- With an opposite half, this piece joins a landing leg to the crossbar that carries two small radars.
- Datum: where the leg's axis and the bar's axis meet. Both lie in the plane z = 0, where the halves face each other. The bar runs along +x.
- Leg: 22 mm tube, running through, 7.7° off square to the bar; its +y end leans towards +x. It has a 4.5 mm hole at the datum, along z.
- Bar: 16 mm tube that begins at x = 14, with a 4.5 mm hole along z at x = 28.
- Both tubes have 1.5 mm walls.
- The legs try to spread in a hard landing and pull the bar with up to 100 N. The radars weigh under 1 kg.
- Mud, spray and washing.
- Quantity: 40,000 a year.

The joint must grip two thin tubes without crushing them, and must not let either slide or turn. Friction alone is uncertain on wet tubes, so each seat has a moulded 4.4 mm peg that enters the tube's hole by 2 mm. If one peg took all 100 N, it would see 100 / 15.2 = 6.6 MPa in shear, little for glass-filled nylon.

The half shells are 3 mm thick. The leg's is 52 mm long, and the bar's reaches x = 42, which gives 28 mm of grip with the peg in its middle. The face stands 0.3 mm back from z = 0, so the screws close on the tubes before the halves touch.

A 3 mm flange carries three M4 screws: one behind the leg at x = −19, and two beside the bar at (28, ±16). All shapes open along z, so a plain two-part mould makes the piece.

CAD program (build123d, mm):

```python
"""Tee half A."""

import math
from build123d import *

FRAME_Z = 550  # height above the ground of the middle of the frame, which carries the legs
BEAM_H = 70
SKID_D = 22
LEG_X, LEG_Y, LEG_KNEE = 155, 200, 480
FOOT_X = 226
FOOT_Z = 15
SKID_RUN = [(-312, FOOT_Z), (-175, FOOT_Z), (-65, 85), (195, 85), (298, FOOT_Z), (452, FOOT_Z)]
BAR_D, BAR_Z = 16, 178
TEE_SCREWS = [(-19, 0), (28, 16), (28, -16)]
KEY_D, TEE_KEY = 4.5, 28  # diameter of the tubes' holes for the pegs, and the x of the bar's hole
MOUNT_GAP = 0.3


def tan(angle):
    return math.tan(math.radians(angle))


def spot(place, *point):
    return (place * Pos(*point)).position


def way(place, *direction):
    return spot(place, *direction) - place.position


def skid_points(side):
    lean = (FOOT_X - LEG_X) / (LEG_KNEE - FOOT_Z)
    run = [(-LEG_Y, LEG_KNEE), *SKID_RUN, (LEG_Y, LEG_KNEE)]
    ends = [Vector(side * LEG_X, y, FRAME_Z + BEAM_H / 2) for y in (-LEG_Y, LEG_Y)]
    return [ends[0], *(Vector(side * (FOOT_X - lean * (z - FOOT_Z)), y, z) for y, z in run), ends[1]]


def on_leg(side, rear, z):
    """The point of a leg at that height, and the leg's upward direction."""
    points = skid_points(side)
    top, foot = (points[-2], points[-3]) if rear else points[1:3]
    return foot + (top - foot) * ((z - foot.Z) / (top.Z - foot.Z)), (top - foot).normalized()


TO_X = Rot(0, 90, 0)
TO_Y = Rot(-90, 0, 0)


def outline(*corners):
    """A polygon; a third number rounds that corner."""
    face = Face(Wire.make_polygon([corner[:2] for corner in corners]))
    for x, y, radius in (corner for corner in corners if len(corner) == 3):
        face = face.fillet_2d(radius, [face.vertices().sort_by_distance((x, y, 0))[0]])
    return face if face.normal_at().Z > 0 else -face


def workplanes(on):
    return [place.location if isinstance(place, Plane) else place for place in (on if isinstance(on, list) else [on])]


def pad(face, start, end, draft=0, on=Plane.XY, mode=Mode.ADD):
    """Extrudes a sketch from one height to another; with draft it narrows on the way."""
    prism = Solid.extrude(face, (0, 0, end - start))
    if draft:
        walls = [wall for wall in prism.faces() if abs(wall.normal_at().Z) < 0.5]
        prism = prism.draft(walls, Plane.XY, math.copysign(1, end - start) * draft)
    add([place * Pos(0, 0, start) * prism for place in workplanes(on)], mode=mode)


def posts(points, d, start, end, draft=0, on=Plane.XY, mode=Mode.ADD):
    """Round bosses, d across at their start."""
    high = abs(end - start)
    boss = Solid.make_cone(d / 2, d / 2 - high * tan(draft), high) if draft else Solid.make_cylinder(d / 2, high)
    add([place * Pos(x, y, start) * Rot(0 if end > start else 180, 0, 0) * boss for place in workplanes(on) for x, y in points], mode=mode)


def holes(points, d, start, end, draft=0, on=Plane.XY):
    posts(points, d, start, end, draft, on, Mode.SUBTRACT)


def turned(*profile, at=Location(), mode=Mode.ADD):
    """Revolves corners (radius, height) about z."""
    revolve(at * (Plane.XZ * outline(*profile)), Axis(at.position, way(at, 0, 0, 1)), mode=mode)


CENTRE = [(0, 0)]


def tee_leg(hand):
    return Rot(0, 0, hand * math.degrees(math.asin(on_leg(1, True, BAR_Z)[1].X))) * TO_Y


hand = 1

leg = tee_leg(hand)
with BuildPart() as half:
    turned((0, -26.4), (SKID_D / 2 + 3, -26), (SKID_D / 2 + 3, 26), (0, 26.4), at=leg)
    turned((0, 0), (BAR_D / 2 + 3, 0), (BAR_D / 2 + 3, 42), (0, 42.4), at=TO_X)
    pad(outline((-25, -9, 4), (-10, -22), (35, -22, 6), (35, 22, 6), (-10, 22), (-25, 9, 4)), MOUNT_GAP, MOUNT_GAP + 3)
    split(bisect_by=Plane.XY.offset(MOUNT_GAP))
    holes(CENTRE, SKID_D, -40, 40, on=leg)
    holes(CENTRE, BAR_D, 0, 50, on=TO_X)
    holes(TEE_SCREWS, 4.5, 0, 4)
    for x, d in ((0, SKID_D), (TEE_KEY, BAR_D)):
        posts([(x, 0)], KEY_D - 0.1, d / 2 + 0.5, d / 2 - 2, 1)

result = half.part
```
